An evaporator coil hangs behind the fan panel of a blast chiller. This end plate holds its right end; 1,500 a year.

Datum: floor, under the middle of the cabinet's front; x right, y rearward, z up, in mm.

- The fins end at x = 225 and fill y 536 to 586, z 436 to 1,156.
- 24 tubes of 12.7 mm pass through, 30 apart in height from z = 451, alternately at y = 548.5 and 573.5. They are expanded in place.
- The fan panel's rear face is at y = 469. It is screwed on from the front with 4.2 mm tapping screws at x = 239, z = 600, 753, 820 and 965, and comes off for cleaning. Its lower return rises from z = 414 at the panel to 436 just before the fins, and ends 3 mm inside this plate.
- The coil goes in from the front, over a sill at z = 430.
- Two wall bars, centred at z = 530 and 1,060, have front faces at y = 642 and are 54 high between their lips.
- Air must not bypass the fins between panel and coil, but must leave sideways behind them.
- Carries 70 N. Frost, meltwater and cleaners.

The plate must be closed in front of the coil and open behind it. Its main wall therefore runs the coil's full 720 mm height, from the fan panel to the rear of the fins at y = 586. From there only two ears, each 50 mm high, reach the wall bars. Between them 56 mm stay open for the air.

The front edge turns outward by about 21 mm and lies against the panel, which shuts off the bypass down to the plate's lower end and carries the four screws. Each screw gets a drawn collar, 2.4 mm long in all, since the panel comes off again and again.

Below the plate's lower end the bypass is still open, as the panel's return has plain ends: a wedge about 20 mm high at the panel, running out 62 mm behind it, some 6 cm² above the panel's rising return. The plate can't reach down there, as the coil must pass over the sill. Before the parts are made, the panel's designer must therefore give the return ends turned up to z = 446, which lap 10 mm inside the plate and leave only the 3 mm of fitting room and a drain notch. The notch, 6 by 6 mm and cut through the bend, sits in each end right behind the panel, where the return is lowest; without it meltwater would stand there and freeze. It lets out air through only 0.4 cm². The ears turn outward by 20 mm for spot welds, with 2 mm to spare above and below between the bar's lips.

Tube holes are 12.8 mm, so the tubes slide in and grip once expanded. I choose 1.5 mm stainless 304: stiff around 24 holes and safe in meltwater. A turret punch makes holes and collars together, then the flange and ears are folded.

CAD program (CadQuery, mm):

```python
"""Right cheek. End plate of the coil: it carries the fan panel, and stands off the bars on two ears so that the air can leave."""

import cadquery as cq

SHEET = 1
FLANGE, RELIEF = 20, 2  # how far the ears turn outward, and how far the front flange stops short of the panel's edge
PILOT = 3.2
COLLAR = 0.9
WALL_STUD_HEAD = 1
LINER_BACK = 644
PANEL_Y = 468
PANEL_X = 248
PANEL_SCREW_X, PANEL_SCREW_Z = 239, (600, 753, 820, 965)
COIL_Y, COIL_Z = 561, 436  # middle of the fins' depth, and their lower end; the fins' rear is 58 before the rear wall
TUBE_RISE = 30
TUBE_STAGGER = 25
PACKS, PACK_TUBES, FINS, FIN_PITCH, FIN_T, FIN_HOLE = 3, 8, 101, 4.5, 0.25, 12.8
FIN_W, PACK_H, PACK_L = 2 * TUBE_STAGGER, PACK_TUBES * TUBE_RISE, (FINS - 1) * FIN_PITCH + FIN_T
CHEEK_X, CHEEK_T = (PACK_L + FIN_T) / 2, 1.5
TUBES = [(COIL_Y + (k % 2 - 0.5) * TUBE_STAGGER, COIL_Z + (k + 0.5) * TUBE_RISE) for k in range(PACKS * PACK_TUBES)]
EAR_Z = (530, 1060)
EAR_H = 50


def folded(edge_y, bend_y, flange_x, start, end, t=CHEEK_T):
    """Sheet along the cheek from edge_y to bend_y, with a flange out to flange_x, from start to end in z; t is also the inside radius of its bend."""
    inner_x = CHEEK_X + t
    inner_y = bend_y + (t if edge_y > bend_y else -t)
    middle = (start + end) / 2
    return (
        cq.Workplane("XY", origin=(0, 0, start))
        .polyline([
            (CHEEK_X, edge_y),
            (CHEEK_X, bend_y),
            (flange_x, bend_y),
            (flange_x, inner_y),
            (inner_x, inner_y),
            (inner_x, edge_y),
        ])
        .close()
        .extrude(end - start)
        .edges(cq.selectors.NearestToPointSelector((CHEEK_X, bend_y, middle)))
        .fillet(2 * t)
        .edges(cq.selectors.NearestToPointSelector((inner_x, inner_y, middle)))
        .fillet(t)
    )


front, rear = PANEL_Y + SHEET, LINER_BACK - WALL_STUD_HEAD - SHEET

cheek = folded(COIL_Y + FIN_W / 2, front, PANEL_X - RELIEF, COIL_Z, COIL_Z + PACKS * PACK_H)
for z in EAR_Z:
    cheek = cheek.union(folded(COIL_Y, rear, CHEEK_X + FLANGE, z - EAR_H / 2, z + EAR_H / 2))

tubes = cq.Workplane("YZ", origin=(CHEEK_X, 0, 0)).pushPoints(TUBES).circle(FIN_HOLE / 2).extrude(12 / 2, both=True)
cheek = cheek.cut(tubes)

# Pilot holes with drawn collars, for tapping screws
screws = cq.Workplane("XZ", origin=(0, front, 0)).pushPoints([(PANEL_SCREW_X, z) for z in PANEL_SCREW_Z])
collars = screws.circle((PILOT + CHEEK_T) / 2).extrude(-(CHEEK_T + COLLAR))
pilots = screws.circle(PILOT / 2).extrude(-(CHEEK_T + COLLAR))
cheek = cheek.union(collars).cut(pilots)

result = cheek
```
